The operator of an etch module opens this lid by hand to lay a wafer in the vacuum lock, and must see the wafer with the lid shut. Datum is the hinge axis, 10 mm above the lock's flat top. The hatch is 230 × 360 mm, its middle 191 mm ahead, ringed by a 3.53 mm O-ring on a 242 × 372 mm line that stands 0.83 mm proud until pumped down. Air then presses with 9 kN. Two friction hinges of 2.5 N m enter from the sides between blocks 277 mm apart; each has a barrel 10 mm across and 35 mm long, and a 3 mm flag reaching 55 mm ahead. The lid opens 95° and stops there. It takes a handle on two M6 screws on the centre line, 169 and 359 mm ahead, and an 8 × 4 mm magnet underneath, 370 mm ahead and 130 mm to the right. Thirty a year.

Seeing the wafer means a clear plate, and cast acrylic sheet can be routed with its polished faces left as they are. At 20 mm thick, air over the hatch gives about 0.5 × 0.101 × (230/20)² = 6.7 MPa. Sheet of 15 mm would see 12 MPa, too much for acrylic under lasting load.

A fixed hinge would lift the rear edge off the unsqueezed seal or pinch it. The hinge slots therefore let the lid float 1.2 mm, more than the ring's 0.83 mm.

Lid and handle weigh on the hinges with about 5.6 N m when level, against 5 N m of friction, so the lid stays put above some 27°. Its heel is cut 5° off square and lies flat on the lock's top at 95°, which makes the stop.

The handle's threads are blind, since a through hole would leak. They leave 6 mm of acrylic, the weakest spot, so each lid is to be proof-tested.

The part in build123d (millimetres):

```python
"""Lock lid. The origin is on the hinge's axis. The slanted heel lies flat on the lock's top when the lid is just past upright."""

from math import cos, radians, tan
from build123d import *

UP = (0, 0, 1)
DOWN = (0, 0, -1)
RIGHT = (1, 0, 0)
BACK = (0, 1, 0)
SIDES = (-1, 1)
PITCH = {3: 0.5, 4: 0.7, 5: 0.8, 6: 1, 8: 1.25, 10: 1.5, 12: 1.75, 16: 2}
CORE = {3: 2.5, 4: 3.3, 5: 4.2, 6: 5, 8: 6.8, 10: 8.5, 12: 10.2, 16: 14}  # tap drills
LID_SWITCH_Y = -450
LID_MAGNET_X = 130
LID_MAGNET = (8, 4)
LID_W, LID_T, LID_FRONT, HINGE_Y, LID_OPEN = 276, 20, -475, -80, 95
HANDLE_Y = -344
HANDLE_PITCH = 190
HANDLE_THREAD = (12, 14)
HINGE_SLOT, HINGE_SLOT_DEPTH, LID_FLOAT = 10.2, 35.2, 1.2  # the lid rises on its hinges to lie flat on the unsqueezed seal
HINGE_FLAG = (50, 3)
FLAG_GROOVE_DEPTH = HINGE_FLAG[1] + 0.2
CUT = Mode.SUBTRACT
BELOW = (Align.CENTER, Align.CENTER, Align.MAX)


def seat(point, way=UP, across=None):
    """A place whose z points along way."""
    way = Vector(way).normalized()
    across = Vector(across or (BACK if abs(way.X) > 0.9 else RIGHT))
    return Location(Plane(origin=point, x_dir=across - way * across.dot(way), z_dir=way))


def seats(points, way=UP, frame=Pos()):
    return [frame * seat(point, way) for point in points]


def slab(w, l, r, z0, z1, frame=Pos(), mode=Mode.ADD):
    with BuildSketch(Plane(frame).offset(z0)) as outline:
        RectangleRounded(w, l, r)
    extrude(outline.sketch, z1 - z0, mode=mode)


def profile(plane, points):
    """A closed outline; a third number rounds that corner."""
    with BuildSketch(plane) as outline:
        Polygon(*[point[:2] for point in points], align=None)
        for u, v, r in [point for point in points if len(point) == 3]:
            fillet(outline.vertices().sort_by_distance((u, v, 0))[0], r)
    return outline.sketch


def prism(plane, points, start, end, mode=Mode.ADD):
    extrude(profile(plane.offset(start), points), end - start, dir=plane.z_dir, mode=mode)


def drill(places, d, depth):
    """Holes that go in against each place's z; a tapped hole has its thread's major diameter."""
    with Locations(*places):
        Cylinder(d / 2, depth, align=BELOW, mode=CUT)


def tap(places, m, depth, core=None):
    """Blind tapped holes: the core is drilled three pitches deeper than the thread, or to the depth given."""
    drill(places, m, depth)
    drill(places, CORE[m], core or depth + 3 * PITCH[m])


r, lean = LID_T / 2, radians(LID_OPEN - 90)
with BuildPart() as p:
    prism(Plane.YZ, [(LID_FRONT - HINGE_Y, -r), (r / cos(lean) + r * tan(lean), -r, r + 0.5), (r / cos(lean) - r * tan(lean), r), (LID_FRONT - HINGE_Y, r, 2)], -LID_W / 2, LID_W / 2)
    for s in SIDES:
        with BuildSketch(Plane(seat((s * LID_W / 2, 0, -LID_FLOAT / 2), (s, 0, 0), UP))):
            SlotCenterToCenter(LID_FLOAT, HINGE_SLOT)
        extrude(amount=-HINGE_SLOT_DEPTH, mode=CUT)
        flag = seat((s * LID_W / 2, -HINGE_FLAG[0] / 2, -LID_FLOAT / 2), (s, 0, 0), UP)
        slab(HINGE_SLOT + LID_FLOAT, HINGE_FLAG[0] + HINGE_SLOT, HINGE_SLOT / 2, -FLAG_GROOVE_DEPTH, 0, flag, CUT)
    drill([seat((LID_MAGNET_X, LID_SWITCH_Y - HINGE_Y, -r), DOWN)], LID_MAGNET[0] + 0.1, LID_MAGNET[1] + 0.5)
    tap(seats([(0, HANDLE_Y - HINGE_Y + s * HANDLE_PITCH / 2, r) for s in SIDES]), 6, *HANDLE_THREAD)

result = p.part
```
